Needed: the horn of a drone's 20 W loudspeaker, facing the ground. 150 a year.

Heights are from its top face, on the speaker's axis. The driver is glued on that face: 58 mm in diameter, with a 48 mm sound opening, 290 g. It must be centred without a jig. A round housing of 80 mm outside diameter and 76 mm inside stands round it on the same face. It is held by four 2.9 mm tapping screws that come from below on a 35 mm radius, at 45° to the axes. They are 13 mm long, and the housing's bosses need at least 9 mm of them.

The top face is 266 mm above the ground, and 150 mm must stay free for grass. Below the screw heads the inside should be smooth, and the sound path should widen toward the ground. Expect sunlight, rain and knocks from stones.

A large, smooth flare in sunlight suits ASA, which weathers well, and injection moulding, which gives both faces their finish without sanding.

The horn is 94 mm deep, so 266 - 94 = 172 mm stays free. Just below the top, the 48 mm throat steps out to 83.4 x 81.4 mm, which leaves a flat seat for the four screw heads. From there a smooth flare grows to a mouth of 168 x 110 mm outside, about eight times the throat's area. It widens downward outside and inside, so the mould can open along the axis without slides. The start under the deck is sized for this: 10 mm down, the inside is 83.96 mm across its two ends, so a flare that started at 84 x 82 mm would narrow there and catch on the core. From 83.4 mm, these ends widen by 0.28 mm each in 7 mm, which is about 2° of draft.

Walls are 2 to 3.6 mm, thickest at the flare's upper corners, and thin to about 1.6 mm where its two ends are steepest, some 15 mm above the mouth. The top is a 3 mm deck, 88 x 86 mm, which supports the 80 mm housing all round. Four 3.4 mm holes pass the screws and leave 10 mm for the bosses.

A ring on the deck, 58.6 mm inside and 2 mm high, centres the driver while its glue sets. The deck's outer edge has a 2 mm radius.

The model, in build123d:

```python
"""Horn."""

import math
from build123d import *

def ring_of(radius, angles):
    return [(radius * math.cos(math.radians(a)), radius * math.sin(math.radians(a))) for a in angles]


CORNERS = range(45, 360, 90)
CLEAR = {3: 3.4, 4: 4.5}
SPEAKER_WALL = 2
HORN_SCREW_R = 35
HORN_SCREWS = ring_of(HORN_SCREW_R, CORNERS)
HORN_ROWS = [(0, 37, 27, 16, 7), (20, 40, 28, 16, 5), (45, 47, 31, 16, 4), (70, 62, 34, 16, 3), (86, 77, 37, 17, 3), (94, 81, 38, 17, 3)]
HORN_CORNER, HORN_EDGE_R = 4, 2
HORN_DECK, THROAT_D, DRIVER = 3, 48, (58, 44)
UNDER = (Align.CENTER, Align.CENTER, Align.MAX)


def tube(outer, bore, length):
    with BuildPart() as piece:
        with BuildSketch():
            Circle(outer / 2)
            Circle(bore / 2, mode=Mode.SUBTRACT)
        extrude(amount=length)
    return piece.part


def even(rows, count):
    """Rows at even steps, on curves that pass through the given ones and never overshoot them."""
    steps = [math.hypot(b[0] - a[0], max(abs(v - u) for u, v in zip(a[1:], b[1:]))) for a, b in zip(rows, rows[1:])]
    rates = [[(v - u) / h for u, v in zip(a, b)] for a, b, h in zip(rows, rows[1:], steps)]
    slopes = [rates[0], *([2 * p * q / (p + q) if p * q > 0 else 0 for p, q in zip(a, b)] for a, b in zip(rates, rates[1:])), rates[-1]]
    out = []
    for k, h in enumerate(steps):
        parts = count(h)
        for t in (i / parts for i in range(parts)):
            out.append([(1 + 2 * t) * (1 - t) ** 2 * a + t * (1 - t) ** 2 * h * p + t * t * (3 - 2 * t) * b + t * t * (t - 1) * h * q for a, b, p, q in zip(rows[k], rows[k + 1], slopes[k], slopes[k + 1])])
    return [*out, rows[-1]]


def horn_rows():
    return even(HORN_ROWS, lambda h: round(h / 11))


def horn_section(row, inset=0.0):
    depth, half, deep, bulge, ends = row
    half, deep = half - inset, deep - inset
    with BuildSketch(Plane.XY.offset(-depth)) as face:
        with BuildLine():
            for s in (1, -1):
                ThreePointArc((s * half, s * deep), (0, s * (deep + bulge)), (-s * half, s * deep))
                ThreePointArc((-s * half, s * deep), (-s * (half + ends), 0), (-s * half, -s * deep))
        make_face()
        fillet(face.vertices(), HORN_CORNER - inset)
    return face.sketch


def horn_outside():
    with BuildPart() as horn:
        loft([horn_section(row) for row in horn_rows()])
        fillet(horn.faces().sort_by(Axis.Z)[-1].edges(), HORN_EDGE_R)
        add(tube(DRIVER[0] + 3.4, DRIVER[0] + 0.6, 2))  # centres the driver
    return horn.part


def horn_room():
    """The flare, the throat and the screws' holes."""
    first, *rows = horn_rows()
    with BuildPart() as room:
        loft([horn_section(row, 1.15 * SPEAKER_WALL) for row in ((HORN_DECK, *first[1:]), *rows)])  # one inset from the deck down, so that the ends have draft
        Cylinder(THROAT_D / 2, 2 * HORN_DECK, align=UNDER)
        with Locations(*HORN_SCREWS):
            Cylinder(CLEAR[3] / 2, 2 * HORN_DECK, align=UNDER)
    return room.part


with BuildPart() as horn:
    add(horn_outside())
    add(horn_room(), mode=Mode.SUBTRACT)

result = horn.part
```
